Link for a drone's aileron, two per aircraft, 200 a year. It joins the servo's arm to the aileron's horn; their pins are 52.5 mm apart at neutral.

Each end screws into a bought nylon clevis. From the pin to the end of its barrel is 18 mm. The barrel is tapped M2 and should hold at least 7 mm of thread. An M2 nut, 1.6 mm thick, locks it. The fitter must be able to trim the length a little.

The worst load is a stalled servo at the end of its travel: 35 N, push or pull. The link hangs in the open under the wing and lands in wet grass.

Between the two clevis barrels there is 52.5 − 2 × 18 = 16.5 mm. With 7 mm of thread in each, the rod comes to 30.5 mm, made as 31.

It is a straight length of 304 stainless wire, which stands wet grass without a coating. M2 threads are rolled on both ends. Rolling raises the crests from 1.8 mm wire to 2 mm and cuts no metal away. Each thread is 10 mm long: about 7 mm in the clevis, 1.6 mm under the nut, and the rest for trimming.

Buckling is no concern. Even if the whole 52.5 mm between the pins had only the thread's 1.5 mm core, it would bear about 170 N, against 35 N from the stalled servo.

The model, in FreeCAD:

```python
"""Aileron pushrod."""

import FreeCAD as App
import Part
from FreeCAD import Vector

AILERON_X = 497
AILERON_Z = 202
ARM_R = 13
HORN_R = 19.5
CLEVIS_L, CLEVIS_THREAD, PUSHROD_WIRE, PUSHROD_THREAD = 18, 7, 1.8, 10
AILERON_SERVO = (445, 203)

# Arm and horn stand parallel at neutral.
pins = [
    Vector(AILERON_SERVO[0], 0, AILERON_SERVO[1] - ARM_R),
    Vector(AILERON_X, 0, AILERON_Z - HORN_R),
]
way = pins[1] - pins[0]
length = round(way.Length - 2 * (CLEVIS_L - CLEVIS_THREAD))

wire = Part.makeCylinder(PUSHROD_WIRE / 2, length)
threads = [
    Part.makeCylinder(1, PUSHROD_THREAD, Vector(0, 0, z))
    for z in (0, length - PUSHROD_THREAD)
]

result = wire.multiFuse(threads).removeSplitter()
Part.show(result)
```
